Inside the elbow of a lift arm, two parallel shafts 120 mm apart must turn by equal angles in opposite directions. Design the gear for them, the same on both shafts: 300 a year.

Each shaft swings through 67 degrees, at most 35 degrees to either side of the middle, and never turns right round. The load is 27 N m, always in the same sense, from the weight of the upper arm. Motion is slow, in grease, in a closed box.

The shaft's seat is 32.06 mm across, with a seat for a 6 mm key, 14 mm long. When the lower shaft's key seat looks straight at the upper shaft, the upper one's stands 3 degrees off the line between them. A shoulder stands 7.5 mm to one side of the arm's middle plane, and the bearings' faces are 15 mm from it on both sides. The box leaves 62.5 mm from the axis towards the front, and only 31 mm on the side away from the other shaft, where its wall slopes.

Equal angles at 120 mm need two equal gears of 60 mm pitch radius. A full wheel would not fit the 31 mm behind the shaft, so only a sector carries teeth, and the rest shrinks to a hub of 27 mm radius.

With module 2 the full wheel would have 60 teeth. The sector has 15 of them over 90 degrees. That covers 35 degrees of swing each way, half a tooth of offset so that one gear's tooth meets the other's gap, and the teeth still in contact at the ends.

27 N m gives 450 N at the teeth. At 15 mm width the root sees about 36 MPa, modest for 42CrMo4, and leaves a reserve for shocks. The width also centres the gear on the middle plane, against the shoulder.

The blank is milled and bored, then hobbed, and the keyway is broached. The 32 mm bore presses onto its seat. Total backlash is 0.1 mm, and the steady load keeps it on one flank.

The part in CadQuery (millimetres):

```python
"""Gear sector. Two of them turn the elbow's shafts by the same angle, in opposite directions"""

import math
import cadquery as cq


def sin(angle):
    return math.sin(math.radians(angle))


def cos(angle):
    return math.cos(math.radians(angle))


def tan(angle):
    return math.tan(math.radians(angle))


LEAD_IN = 0.5
SECTOR_MODULE, SECTOR_TEETH, SECTOR_GAPS, SECTOR_HUB, SECTOR_WIDTH, SECTOR_BORE = 2, 60, 16, 27, 15, 32
SECTOR_KEY, SECTOR_KEYWAY, BACKLASH = (6, 14), SECTOR_BORE / 2 + 2.8, 0.1  # DIN 6885


def tooth_gap(module, teeth, width):
    """The gap of a 20 degree involute gear, about the x axis."""
    pitch, base = module * teeth / 2, module * teeth / 2 * cos(20)

    def flank(radius, side):
        pressure = math.acos(min(base / radius, 1))
        half = (math.pi * module + BACKLASH) / (4 * pitch) + math.tan(pressure) - pressure - tan(20) + math.radians(20)
        return radius * math.cos(half), side * radius * math.sin(half)

    left, right = ([flank(pitch + k * module, side) for k in (-1.25, 0, 1.2)] for side in (1, -1))
    return (
        cq.Workplane("XY", origin=(0, 0, -width / 2))
        .moveTo(*left[0])
        .threePointArc(left[1], left[2])
        .lineTo(*right[2])
        .threePointArc(right[1], right[0])
        .close()
        .extrude(width)
    )


def tangent(centre, radius, point, side):
    """Where a line from the point touches the circle; side 1 or -1 chooses the one."""
    x, y = point[0] - centre[0], point[1] - centre[1]
    angle = math.degrees(math.atan2(y, x) + side * math.acos(radius / math.hypot(x, y)))
    return centre[0] + radius * cos(angle), centre[1] + radius * sin(angle)


def sector_blank():
    tip, half = SECTOR_MODULE * (SECTOR_TEETH / 2 + 1), 180 / SECTOR_TEETH * (SECTOR_GAPS - 1)
    ends = [(tip * cos(half), way * tip * sin(half)) for way in (-1, 1)]
    roots = [((tip - 7) * cos(half), way * (tip - 7) * sin(half)) for way in (-1, 1)]
    touch = [tangent((0, 0), SECTOR_HUB, root, way) for root, way in zip(roots, (-1, 1))]
    corners = [cq.selectors.NearestToPointSelector((*root, 0)) for root in roots]
    return (
        cq.Workplane("XY", origin=(0, 0, -SECTOR_WIDTH / 2))
        .moveTo(*ends[0])
        .threePointArc((tip, 0), ends[1])
        .lineTo(*roots[1])
        .lineTo(*touch[1])
        .threePointArc((-SECTOR_HUB, 0), touch[0])
        .lineTo(*roots[0])
        .close()
        .extrude(SECTOR_WIDTH)
        .edges("|Z")
        .edges(corners[0] + corners[1])
        .fillet(8)
    )


teeth = True

half = SECTOR_WIDTH / 2

# A bore that fits, with its lead-in.
part = (
    sector_blank()
    .faces(">Z")
    .workplane(origin=(0, 0, 0))
    .hole(SECTOR_BORE)
    .edges(cq.selectors.NearestToPointSelector((0, 0, half)))
    .chamfer(LEAD_IN)
)

if teeth:
    gap = tooth_gap(SECTOR_MODULE, SECTOR_TEETH, SECTOR_WIDTH)
    for k in range(SECTOR_GAPS):
        turn = (k - (SECTOR_GAPS - 1) / 2) * 360 / SECTOR_TEETH
        part = part.cut(gap.rotate((0, 0, 0), (0, 0, 1), turn))
    keyway = cq.Workplane("XY").box(SECTOR_KEYWAY, SECTOR_KEY[0], SECTOR_WIDTH, centered=(False, True, True))
    part = part.cut(keyway)

result = part
```
